- A scrubbing robot's rear castors are too short for its chassis. This part fills the height between them.
- Castor's seat: flat, 34 mm across, 21 mm below the chassis's underside.
- The castor has an M10 stem, 35 mm long. It goes up through the part, then through an 11 mm hole in the 4 mm chassis plate, into a nut 8.4 mm high.
- Load: 250 N upward. Sideways, 150 N at the floor, which is 91 mm below the chassis.
- Wet floor, detergent.
- Two per robot, 300 a year.

The part is a spacer that the castor's own stem clamps, so it needs no fixing of its own. Its height is 21 mm. With the plate and the nut that makes 33.4 mm, so the 35 mm stem fills the nut and stands out by 1.6 mm.

The side load matters more than the weight: 150 N × 91 mm = 13.7 N·m tries to tip the riser off the chassis. An outside diameter of 34 mm matches the castor's seat and gives the clamp a lever of 16.5 mm inside the chamfer, so 830 N of preload stops it tipping. An M10 nut gives far more. A narrow tube would lose that lever.

It is turned from aluminium bar, bored 11 mm to clear the stem, with 0.5 mm chamfers on the outer edges. Black anodising protects it from a neutral detergent. An alkaline one, above about pH 9, eats the layer away, and must be kept out of the robot's tank.

CAD program (build123d, mm):

```python
"""Caster riser. z = 0 is its lower face, on the castor's seat; the chassis's underside is at z = 21."""

from build123d import *

CHASSIS_Z = 91
CLEAR = {3: 3.4, 4: 4.5, 5: 5.5, 6: 6.6, 10: 11}  # clearance holes of metric screws
CASTER_H = 70
RISER_D = 34
FOOT = (Align.CENTER, Align.CENTER, Align.MIN)


def rod(d, z0, z1, at=(0, 0), mode=Mode.ADD):
    """A round boss along z."""
    with Locations((*at, z0)):
        Cylinder(d / 2, z1 - z0, align=FOOT, mode=mode)


def bore(d, z0, z1, *places):
    """Holes along z."""
    with Locations(*[(*at, z0) for at in places or [(0, 0)]]):
        Cylinder(d / 2, z1 - z0, align=FOOT, mode=Mode.SUBTRACT)


def tube(outer, inner, length):
    with BuildPart() as part:
        rod(outer, 0, length)
        bore(inner, 0, length)
    return part.part


with BuildPart() as riser:
    add(tube(RISER_D, CLEAR[10], CHASSIS_Z - CASTER_H))
    chamfer([e for e in riser.edges().filter_by(GeomType.CIRCLE) if e.radius > CLEAR[10]], 0.5)

result = riser.part
```
